A walking aid's belt battery is a moulded PC-ABS cup with six cells, closed for good by this part. Heights are from the cup's rim.

- The rim measures 61.2 × 42.6 mm outside, with its corners cut off by 6.9 mm at 45° and the eight that this leaves rounded to 4.9 mm. Its wall is 1.5 mm thick, and the inner half of that is stepped down by 1 mm.
- Cells and contact strip stand 6.1 mm above the rim.
- A pull strap, 25 mm wide and 1 mm thick, is bonded up the middle of one broad side of the cup. This part must keep it against the battery, so that a pull lifts straight upward.
- The wearer tugs the strap with about 30 N, at times outward.
- The closure must keep out sweat and rain, and must not be opened by users.
- Total height is at most 10 mm.
- Yearly quantity: 1,500.

Since the battery is never opened, the joint is a weld, and that settles the material: PC-ABS, like the cup. A tongue 1 mm deep drops into the rim's step, where it is welded ultrasonically all round, which also seals it. A plain tongue that filled the step exactly wouldn't weld soundly, with no overlap to shear and no ridge to melt. So the tongue's outside stands 0.1 mm clear of the step all round, and its underside has a pointed ridge, 0.5 mm wide and 0.4 mm high, over the middle of the step's floor. The ridge melts first; its section, 0.5 × 0.4/2 = 0.1 mm², is about what the gap beside the tongue holds, 0.1 × 1 mm.

The lid is 8.5 mm high with a 1.8 mm wall, so its roof clears the contact strip by 0.6 mm. At 8 mm it would clear it by 0.1 mm, which is too little: cells and mouldings together vary by more, and a roof that rests on the strip holds the weld open and passes the welder's blows on to the cells. With tongue and ridge the lid measures 9.9 mm, within the 10 mm allowed. Its sides lean 1.5° for the mould, and a 2.5 mm chamfer takes the sharp edge off the top.

On the strap's side a keeper stands 3.4 mm out, with a slot 27 × 1.4 mm. It is open at both ends, so a plain blade of the mould forms it without a slide. Its outer bar is about 1.9 mm thick and 7 mm high. Pulled outward with 30 N spread over 27 mm, it bends by 30 × 27/8 = 101 Nmm, or 101/4.2 = 24 MPa, about half of what PC-ABS bears.

The part in FreeCAD (millimetres):

```python
"""Battery lid, drawn in place on the cup: z = 0 is the cup's underside, its rim lies at z = 72, and the strap runs up the +y side."""

import math
import FreeCAD as App
import Part
from FreeCAD import Vector

DRAFT = 0.7
WEBBING = 25
PACK = (59.4, 40.8, 72)
PACK_FACET = 6.4
PACK_WALL = 1.5
LID_H = 8.5
LID_WALL = 1.8
LID_STEP = 1
WELD_PLAY = 0.1
WELD_RIDGE = (0.5, 0.4)  # width and height


def tan(degrees):
    return math.tan(math.radians(degrees))


def outline(corners, z):
    """A wire at height z through corners (x, y, radius)."""
    points, ends = [Vector(x, y, z) for x, y, r in corners], []
    for k, (p, corner) in enumerate(zip(points, corners)):
        r = corner[2]
        if not r:
            ends.append((p,))
            continue
        u, v = (points[k - 1] - p).normalize(), (points[(k + 1) % len(points)] - p).normalize()
        half = math.acos(u.dot(v)) / 2
        ends.append((p + u * (r / math.tan(half)), p + (u + v).normalize() * (r / math.sin(half) - r), p + v * (r / math.tan(half))))
    edges = []
    for here, after in zip(ends, ends[1:] + ends[:1]):
        if len(here) == 3:
            edges.append(Part.Arc(*here).toShape())
        if (after[0] - here[-1]).Length > 1e-5:
            edges.append(Part.LineSegment(here[-1], after[0]).toShape())
    return Part.Wire(edges)


def inset(corners, by):
    """The corners of an anticlockwise outline, moved inward."""
    points, moved = [Vector(x, y, 0) for x, y, r in corners], []
    for k, (p, corner) in enumerate(zip(points, corners)):
        u, v = (p - points[k - 1]).normalize(), (points[(k + 1) % len(points)] - p).normalize()
        q = p + Vector(-u.y - v.y, u.x + v.x, 0) * (by / (1 + u.dot(v)))
        r = max(corner[2] - math.copysign(1, u.cross(v).z) * by, 0.5) if corner[2] else 0
        moved.append((q.x, q.y, r))
    return moved


def span(x0, x1, y0, y1, r=0):
    return [(x0, y0, r), (x1, y0, r), (x1, y1, r), (x0, y1, r)]


def prism(corners, z0, z1):
    return Part.Face(outline(corners, z0)).extrude(Vector(0, 0, z1 - z0))


def drafted(corners, z0, z1, draft=1.0):
    """A prism that has its size at z0 and narrows toward z1; with a negative draft it widens."""
    far = inset(corners, abs(z1 - z0) * tan(draft))
    return Part.makeLoft([outline(corners, z0), outline(far, z1)], True, True)


PACK_FOOT = [(i * (PACK[0] / 2 - a), j * (PACK[1] / 2 - PACK_FACET + a), 4) for i, j in ((-1, -1), (1, -1), (1, 1), (-1, 1)) for a in (0, PACK_FACET)[::i * j]]
PACK_MOUTH = inset(PACK_FOOT, -PACK[2] * tan(DRAFT))
PACK_FRONT = max(c[1] for c in PACK_MOUTH)


def lid_body(wall=0.0):
    top = PACK[2] + LID_H - wall
    body = drafted(inset(PACK_MOUTH, wall), PACK[2] - LID_STEP * bool(wall), top, 1.5)
    rim = [e for e in body.Edges if e.CenterOfMass.z > top - 0.01]
    return body.makeChamfer(2.5 - 0.6 * wall, rim)


def keeper_slot():
    return drafted(span(-WEBBING / 2 - 1, WEBBING / 2 + 1, PACK_FRONT, PACK_FRONT + 1.4), PACK[2], PACK[2] + LID_H, -1)


def weld_ridge():
    """It runs round the tongue's underside, over the middle of the step's floor, and melts first."""
    (width, height), foot = WELD_RIDGE, PACK[2] - LID_STEP
    middle = (PACK_WALL / 2 + WELD_PLAY + PACK_WALL) / 2
    outside = drafted(inset(PACK_MOUTH, middle - width / 2), foot, foot - height, 30)
    inside = drafted(inset(PACK_MOUTH, middle + width / 2), foot, foot - height, -30)
    return outside.cut(inside).Solids[0]


lid = lid_body()
lid = lid.fuse(drafted(span(-WEBBING / 2 - 3.5, WEBBING / 2 + 3.5, PACK_FRONT - 1, PACK_FRONT + 3.4, 1), PACK[2], PACK[2] + LID_H - 1.5)).removeSplitter()
lid = lid.fuse(prism(inset(PACK_MOUTH, PACK_WALL / 2 + WELD_PLAY), PACK[2] - LID_STEP, PACK[2])).removeSplitter()  # the weld's tongue
lid = lid.cut(lid_body(LID_WALL)).cut(keeper_slot())
lid = lid.fuse(weld_ridge()).removeSplitter()

result = lid
Part.show(result)
```
